Two drives in a robot's calf tilt the foot through push rods. This part turns a drive's torque into the push on one rod.

Datum: the drive's output flange face and axis.
- Flange: a pilot 16 mm across, 2 mm high; two 4 mm dowels on a 27 mm circle at 0° and 180°, 3.5 mm high; six M4 threads on the same circle, the first at 30°.
- Rod end: a ball with an 8 mm bore, 13 mm wide, centred 30 mm from the axis (at 90°) and 10.5 mm above the flange. Its eye is 20 mm across and 5 mm thick, and tilts on the ball.
- The fixed plate round the flange lies 1 mm below its face.
- The drive peaks at 57 N·m in both directions, with every hard step.
- The ball must be removable in service.
- 240 a year.

The pin that carries the ball decides the material. With the crank square to the rod, 57 N·m gives a push of 57 / 0.030 = 1.9 kN, 6.5 mm out from the arm. On an 8 mm pin that bends the root to about 250 MPa, again and again. With the toes 35° up, the crank stands some 45° off square, and the same torque gives 2.7 kN and 350 MPa. Both are above the fatigue strength of 7075 aluminium, so the crank is 42CrMo4, blackened, with arm and pin milled in one piece.

The pin's root has a 0.5 mm fillet. A sharp corner there would at least double the stress, to 500 MPa and more with the crank square and 700 MPa with the toes up. Quenched and tempered 42CrMo4 bears some 450 to 500 MPa again and again, so the pin could crack off. The fillet still leaves a factor of about 2, so the crank is also quenched, tempered and nitrided, 0.3 mm deep, before it is blackened. On a small notched part the nitrided skin adds half or more to the fatigue strength, which makes some 675 to 750 MPa. That clears 500 MPa well, but 700 MPa lies within that range and may be too much, so a crank must still pass a fatigue test at 2.7 kN before the batch is made. The sizes drawn hold after nitriding, which adds about 0.01 mm to each surface; the M5 thread is masked.

The ball has to clear the fillet, or it would ride up on it. The rod end's designer is asked for a 0.6 mm chamfer at the arm's end of the ball's bore, on spares too. The other end stays plain, because the screw's head bears there. So the ball must always go on with its chamfer toward the arm, after service too.

The arm is 4 mm thick, which puts the ball at its height. It tapers from a 39 mm hub to a 16 mm end. The hub takes the pilot and both dowels, so the torque doesn't rest on the screws. The M4 button heads are sunk 1.5 mm, leaving 2.5 mm under them, and stay well below the rod's eye.

The pin is 7.98 mm across and 13 mm long, as wide as the ball. An M5 thread in its end takes a screw that only keeps the ball on. Thread and drill stop short of the root, which stays solid.

CAD program (build123d, mm):

```python
"""Ankle crank."""

import math
from collections import namedtuple
from functools import cache
from build123d import *

Thread = namedtuple("Thread", "pitch clear head sink")  # sink: the counterbore's diameter
THREAD = {2: Thread(0.4, 2.4, 3.8, 4.4), 2.5: Thread(0.45, 2.9, 4.5, 5.2), 3: Thread(0.5, 3.4, 5.5, 6.2), 4: Thread(0.7, 4.5, 7, 7.8),
          5: Thread(0.8, 5.5, 8.5, 9.3), 6: Thread(1, 6.6, 10, 10.8), 8: Thread(1.25, 9, 13, 14), 10: Thread(1.5, 11, 16, 17)}
LEAD_IN = 0.4
ADD = Mode.ADD
CUT = Mode.SUBTRACT
FAR = 700  # beyond any piece


def sin(degrees):
    return math.sin(math.radians(degrees))


def cos(degrees):
    return math.cos(math.radians(degrees))


def polar(radius, angle, about=(0, 0)):
    return about[0] + radius * cos(angle), about[1] + radius * sin(angle)


def circle_of(diameter, count, first=0):
    return [polar(diameter / 2, first + 360 * k / count) for k in range(count)]


def outline(corners):
    """A face through corners (u, v) or (u, v, radius)."""
    points, runs = [Vector(c[0], c[1]) for c in corners], []
    for k, here in enumerate(points):
        radius = corners[k][2] if len(corners[k]) > 2 else 0
        back, on = (points[k - 1] - here).normalized(), (points[(k + 1) % len(points)] - here).normalized()
        half = back.get_angle(on) / 2
        reach = radius * cos(half) / sin(half)
        runs.append((here + back * reach, here + (back + on).normalized() * (radius / sin(half) - radius), here + on * reach) if radius else (here,))
    return _face(runs)


def belt(circles):
    """The face inside a belt laid anticlockwise round circles (u, v, radius); a negative radius presses it in from outside."""
    normals = []
    for (u0, v0, r0), (u1, v1, r1) in zip(circles, [*circles[1:], circles[0]]):
        normals.append(math.degrees(math.atan2(v1 - v0, u1 - u0) - math.acos((r0 - r1) / math.hypot(u1 - u0, v1 - v0))))
    runs = []
    for k, (u, v, r) in enumerate(circles):
        sweep = (normals[k] - normals[k - 1]) % 360 - (360 if r < 0 else 0)
        runs.append(tuple(Vector(*polar(r, normals[k - 1] + sweep * f, (u, v))) for f in ((0, 0.5, 1) if r else (0,))))
    return _face(runs)


def _face(runs):
    edges = []
    for run, following in zip(runs, [*runs[1:], runs[0]]):
        if len(run) == 3:
            edges.append(Edge.make_three_point_arc(*run))
        if (following[0] - run[-1]).length > 1e-6:
            edges.append(Edge.make_line(run[-1], following[0]))
    return Face(Wire(edges))


def disc(diameter, at=(0, 0)):
    return Face(Wire.make_circle(diameter / 2, Plane((*at, 0))))


ACROSS = {"x": Plane.YZ, "y": Plane.XZ, "z": Plane.XY}
ALONG = {"x": Vector(1, 0, 0), "y": Vector(0, 1, 0), "z": Vector(0, 0, 1)}


def laid(axis, shape, level):
    return Pos(ALONG[axis] * level) * (ACROSS[axis].location * shape)


def prism(axis, face, start=-FAR, end=FAR):
    return Solid.extrude(laid(axis, face, start), ALONG[axis] * (end - start))


def pad(axis, faces, start=-FAR, end=FAR, mode=ADD):
    """Extrudes one sketch or several between two levels of an axis."""
    add([prism(axis, face, start, end) for face in (faces if isinstance(faces, list) else [faces])], mode=mode)


def spun(corners, axis="z"):
    """A profile (radius, height) revolved about an axis."""
    solid = Solid.revolve(Plane.XZ.location * outline(corners), 360, Axis.Z)
    return {"x": Rot(0, 90, 0), "y": Rot(-90, 0, 0), "z": Rot(0, 0, 0)}[axis] * solid


def facing(direction, level):
    """The place on a face that looks toward direction, such as "-x", with its z pointing out of it."""
    axis, sign = direction[1], int(direction[0] + "1")
    return Plane(ALONG[axis] * level, x_dir=ALONG["y" if axis == "x" else "x"], z_dir=ALONG[axis] * sign).location


def around(place, spots, rise=0):
    return [place * Pos(u, v, rise) for u, v in spots]


def sink(places, profile):
    tool = spun(profile)
    add([place * tool for place in places], mode=CUT)


def drill(places, diameter, depth, lead=0):
    r = diameter / 2
    mouth = [(r, -lead), (r + lead, 0)] if lead else [(r, 0)]
    sink(places, [(0, 0), (0, -depth), (r, -depth), *mouth])


def tap(places, size, depth):
    """Blind threads, with the tap drill three pitches deeper."""
    pitch = THREAD[size].pitch
    core, floor = (size - pitch) / 2, depth + 3 * pitch
    sink(places, [(0, 0), (0, -floor - 0.6 * core), (core, -floor), (core, -depth), (size / 2, -depth), (size / 2, 0)])


def counterbore(places, size, depth, head, above=0):
    """Clearance holes whose screw heads bear head deep; above clears the way for the driver."""
    clear, wide = THREAD[size].clear / 2, THREAD[size].sink / 2
    sink(places, [(0, above), (0, -depth), (clear, -depth), (clear, -head), (wide, -head), (wide, above)])


Bearing = namedtuple("Bearing", "bore inner outer outside width")
BEARINGS = {"6704": Bearing(20, 23.2, 23.7, 27, 4), "6802": Bearing(15, 17.9, 18.4, 24, 5), "6902": Bearing(15, 19.2, 19.7, 28, 7), "NA4904": Bearing(20, 25, 25.5, 37, 17)}
IDLER_BEARING, ROTOR_BEARING, KNEE_BEARING = (BEARINGS[number] for number in ("6802", "6704", "NA4904"))


class Drive(namedtuple("Drive", "name case housing plate face bearing reducer stator rotor board mount out pilot dowel rear leads pole_pairs")):
    """bearing: bore, outside, width; reducer: outside, width; rotor: outside, seat; mount, out, rear: thread, circle, count; leads: circle and size of their holes."""
    back = property(lambda d: -d.housing - CAP)
    bearing_z = property(lambda d: PILOT_RISE - d.bearing[2])
    boss_top = property(lambda d: d.bearing_z + BOSS)
    reducer_top = property(lambda d: d.bearing_z - 1)
    thread_end = property(lambda d: d.reducer_top - CARRIER)
    web_top = property(lambda d: d.reducer_top - d.reducer[1])
    ring_z = property(lambda d: d.web_top - 1)
    ring_bore = property(lambda d: d.reducer[0] - 7)
    web_bottom = property(lambda d: d.web_top - WEB)
    hub_end = property(lambda d: d.web_top - 2 * ROTOR_BEARING.width - 1.5)
    board_z = property(lambda d: BOARD_RECESS - d.housing)
    motor_top = property(lambda d: d.web_bottom - 1)
    motor_bottom = property(lambda d: d.board_z + 2.4)
    rotor_end = property(lambda d: d.board_z + ROTOR_RING_GAP + MAGNET_RING)
    output_ring_z = property(lambda d: d.board_z + OUTPUT_RING_GAP)
    switch_row = property(lambda d: d.leads[0] / 2 - 10)
    window_y = property(lambda d: max(d.board / 2 - 22, 11))
    mount_spots = property(lambda d: circle_of(d.mount[1], d.mount[2], 180 / d.mount[2]))
    pin_spots = property(lambda d: circle_of(d.mount[1], 2))
    out_spots = property(lambda d: circle_of(d.out[1], d.out[2], 180 / d.out[2]))
    dowel_spots = property(lambda d: circle_of(d.out[1], 2))
    lead_spots = property(lambda d: circle_of(d.leads[0], 4, 90)[1:])
    cap_spots = property(lambda d: circle_of(d.rear[1], 3) if d.mount[2] == 6 else circle_of(d.rear[1], 4)[:3])
    link_spots = property(lambda d: circle_of(d.rear[1], d.rear[2], 45))
    rear_pin_spots = property(lambda d: circle_of(d.rear[1], 2, REAR_PIN_ANGLE[d.name]))
    ear_spots = property(lambda d: [polar(d.board / 2 + EAR_REACH, angle) for angle in EAR_ANGLES])
    board_place = property(lambda d: Pos(0, 0, d.board_z) * Rot(0, 180, 0))


CAP = 7
WEB = 3
PILOT_RISE = 1.5
BOSS = 4
CARRIER = 5
S = Drive("S", 72, 43, 5, 6, (35, 60, 10), (60, 14), 56, (38, 33), 58, (3, 66, 8), (4, 27, 6), 16, 4, (3, 64, 4), (46, 1.6), 7)
REAR_PIN_ANGLE = {"S": 34, "M": 57}
BOARD_RECESS = 1.8
EAR_REACH = 2.5
EAR_ANGLES = (11, 169, 281)
MAGNET_RING = 1.5
ROTOR_RING_GAP = 2
OUTPUT_RING_GAP = 1.3
HUB_FLOOR = 3


def hub(d, place, thick, floor=HUB_FLOOR):
    """What a link has where it lies on a drive's flange: pilot, dowel holes and sunk screws. place is the drive's."""
    face = place * facing("-z", d.face)
    drill([face], d.pilot, thick, LEAD_IN)
    drill(around(face, d.dowel_spots), d.dowel + 0.02, thick)
    counterbore(around(place, d.out_spots, d.face + thick), d.out[0], thick, thick - floor)


CRANK_FLOOR = 2.5
ANKLE_CRANK = 30
BALL_HALF = 6.5
BALL_BORE = 8
CRANK_ARM = 4
BALL_SCREW = (5, 9)
ROOT_FILLET = 0.5  # where the pin meets the arm; a 0.6 chamfer in the ball's bore clears it


@cache
def make_ankle_crank():
    """z = 0 lies 6 mm under the flange's face, on the drive's axis; the pin is on +y. The pin bears the rod end's ball; the screw in its end only keeps the ball on."""
    face, r = S.face + CRANK_ARM, BALL_BORE / 2 - 0.01
    with BuildPart() as crank:
        pad("z", belt([(0, 0, 19.5), (0, ANKLE_CRANK, 8)]), S.face, face)
        add(Pos(0, ANKLE_CRANK, face) * spun([(0, -1), (r + 1, -1), (r + 1, 0), (r, 0, ROOT_FILLET), (r, 2 * BALL_HALF), (0, 2 * BALL_HALF)]))  # its foot lies in the arm
        hub(S, Location(), CRANK_ARM, CRANK_FLOOR)
        tap([Pos(0, ANKLE_CRANK, face + 2 * BALL_HALF)], *BALL_SCREW)
    return crank.part


result = make_ankle_crank()
```
